Heated body of a shaker with three drawers, 300 a year. Each drawer needs its own closed chamber, evenly warm above and below, to 70 C. The body orbits at 1.6 g, so mass counts.

In mm: x from the middle, y back from the front surround, z from the lowest guides' feet.
- Guides, 6.5 wide, 12 high, 216 long: inner faces x ±52, feet z 0/36/72. They must not lift.
- Drawer parts reach 26 above each foot.
- Plungers, M5, right side: y 12/185, 5 above each foot. Guide pins, M5, left: y 12.
- Surround, M3: x ±58.5, z 29/65. Rear wall, M3: x ±58.5, z 29/65/101.
- Four spacers, M4, tops at z -2.5: x ±74, y 46/161.
- Foil heaters, 150 x 96, on both sides.
- Probes, M3, both sides: y 176, z 65.
- Cut-out, M3, on top: x 0, y 129/153.

Even heat from foils on the sides asks for unbroken metal from the walls into every deck. One extrusion in 6063 gives that, and its three like voids suit the die. 300 pieces of 219 mm are 66 m of profile a year. Each weighs about 1.4 kg.

The walls are 3.5 mm thick, which gives the M5 plungers four turns of thread. The decks are 2.5 mm and leave 33.5 mm of height in each chamber. Over each guide runs a ledge with a hooked edge, which keeps the guide down and against the wall.

The M3 screws at the ends would not fit into a 3.5 mm wall. Ribs under the ceilings thicken it to 7 mm there, and the side probes use the same ribs. A smaller rib under the top deck takes the cut-out's screws.

Flanges 4 mm thick spread the foot to 160 mm for the spacers, so these screws are reached from outside the chambers. After sawing, the ends are milled, the holes tapped and the whole anodised.

CAD program (CadQuery, mm):

```python
"""Rack. One extrusion, heated from outside through both side walls: floors, ceilings and walls are equally warm, and grow alike.

The brief's y 0, the rack's front end, is y 29 here; its z 0, the lowest guides' feet, is z 87.
"""

import cadquery as cq

RACK_Z = 134
PITCH = 36
TRAVEL = 172
LEVELS = [RACK_Z + k * PITCH for k in (-1, 0, 1)]
SURROUND_Y = 23
SURROUND_T = 6
RACK_Y, RACK_W, RACK_L, RACK_WALL, DECK_T, DECK_DOWN = SURROUND_Y + SURROUND_T, 124, 219, 3.5, 2.5, 11
DECKS = [LEVELS[0] - DECK_DOWN + k * PITCH for k in range(4)]  # their upper faces
RACK_LOW, RACK_H, RACK_END, CELL_X = DECKS[0] - DECK_T, 3 * PITCH + DECK_T, RACK_Y + RACK_L, RACK_W / 2 - RACK_WALL
END_X = 58.5
END_Z = 29
BOSS_W = 7
RIB_H = 3
MOUNT_W, MOUNT_T, MOUNTS = 160, 4, [(x, y) for x in (-74, 74) for y in (75, 190)]  # the rack's two flanges
GUIDE_W = 6.5
GUIDE_H = 12
GUIDE_PLAY = 0.2
GUIDE_LIP = 2
GROOVE_Z = 5
GUIDE_X = CELL_X - GUIDE_W
END_DEPTH = 12
PROBE_DEPTH = 4
NOTCH_LEAD = 1
NOTCHES = [17, 17 + TRAVEL + NOTCH_LEAD]  # notches in the drawer's edge, in which the plungers catch; the second also holds the open drawer, on the front plunger alone
PLUNGER_YS = [SURROUND_Y + y + NOTCH_LEAD for y in NOTCHES]
CUTOUT_AT = (0, 170)
PROBE_AT = (205, DECKS[1] + END_Z)
RACK_BOARD_SCREWS = [(x, z + END_Z) for x in (-END_X, END_X) for z in DECKS[:3]]
THREADS = {3: 0.5, 4: 0.7, 5: 0.8}


def tapped(d, depth):
    """A blind thread, drilled two pitches deeper."""
    core, drilled = d - THREADS[d], depth + 2 * THREADS[d]
    return (
        cq.Workplane("XZ")
        .polyline([(0, 0), (0, -drilled - 0.3 * core), (core / 2, -drilled), (core / 2, -depth), (d / 2, -depth), (d / 2, 0)])
        .close()
        .revolve(360, (0, 0), (0, 1))
    )


def mirrored(*points):
    """The corners of an outline, from those of its right half."""
    return [*points, *[(-x, y) for x, y in reversed(points)]]


def rack_body():
    """Three closed chambers, with a hooked ledge over each guide."""
    x, ledge, hook, boss, ceiling = RACK_W / 2, GUIDE_H + GUIDE_PLAY, GUIDE_X - GUIDE_PLAY, END_Z - BOSS_W / 2, PITCH - DECK_T
    body = (
        cq.Workplane("XZ", origin=(0, RACK_END, RACK_LOW))
        .polyline(mirrored((MOUNT_W / 2, 0), (MOUNT_W / 2, MOUNT_T), (x, MOUNT_T), (x, RACK_H)))
        .close()
        .extrude(RACK_L)
    )
    chamber = (
        cq.Workplane("XZ", origin=(0, RACK_END, 0))
        .polyline(mirrored((CELL_X, 0), (CELL_X, ledge), (hook, ledge), (hook, ledge - GUIDE_LIP), (hook - GUIDE_LIP, ledge - GUIDE_LIP), (hook - GUIDE_LIP, ledge + DECK_T),
                           (CELL_X, ledge + DECK_T), (CELL_X, boss), (x - BOSS_W, boss), (x - BOSS_W, ceiling)))
        .close()
        .extrude(RACK_L)
    )
    for z in DECKS[:3]:
        body = body.cut(chamber.translate((0, 0, z)))
    rib = (
        cq.Workplane("XY", origin=(CUTOUT_AT[0], RACK_Y, DECKS[3] - DECK_T - RIB_H / 2))
        .box(BOSS_W, RACK_L, RIB_H, centered=(True, False, True))
    )
    return body.union(rib).edges("|Y").fillet(0.5)


SURROUND_HOLES = [(x, z + END_Z - RACK_Z) for x in (-END_X, END_X) for z in DECKS[:2]]
CUTOUT_HOLES = [(CUTOUT_AT[0], CUTOUT_AT[1] + y) for y in (-12, 12)]
GUIDE_PINS = [(PLUNGER_YS[0], z + GROOVE_Z) for z in DECKS[:3]]
PLUNGER_HOLES = [(y, z + GROOVE_Z) for z in DECKS[:3] for y in PLUNGER_YS]

end_thread = tapped(3, END_DEPTH)
front_threads = (
    cq.Workplane("XZ", origin=(0, RACK_Y, RACK_Z))
    .pushPoints(SURROUND_HOLES)
    .eachpoint(end_thread, useLocalCoordinates=True)
)
back_threads = (
    cq.Workplane("ZX", origin=(0, RACK_END, 0))
    .pushPoints([(z, x) for x, z in RACK_BOARD_SCREWS])
    .eachpoint(end_thread, useLocalCoordinates=True)
)
probe = (
    cq.Workplane("YZ", origin=(RACK_W / 2, 0, 0))
    .pushPoints([PROBE_AT])
    .eachpoint(tapped(3, PROBE_DEPTH), useLocalCoordinates=True)
)
guide_pins = cq.Workplane("YZ", origin=(-RACK_W / 2, 0, 0)).pushPoints(GUIDE_PINS).circle(2.5).extrude(RACK_WALL)
plunger_holes = cq.Workplane("YZ", origin=(RACK_W / 2, 0, 0)).pushPoints(PLUNGER_HOLES).circle(2.5).extrude(-RACK_WALL)
cutout_holes = cq.Workplane("XY", origin=(0, 0, DECKS[3])).pushPoints(CUTOUT_HOLES).circle(1.5).extrude(-(DECK_T + RIB_H))
mount_holes = cq.Workplane("XY", origin=(0, 0, RACK_LOW)).pushPoints(MOUNTS).circle(2.25).extrude(MOUNT_T)

rack = (
    rack_body()
    .cut(front_threads)
    .cut(back_threads)
    .cut(probe)
    .cut(probe.mirror("YZ"))
    .cut(guide_pins)
    .cut(plunger_holes)
    .cut(cutout_holes)
    .cut(mount_holes)
)

result = rack
```
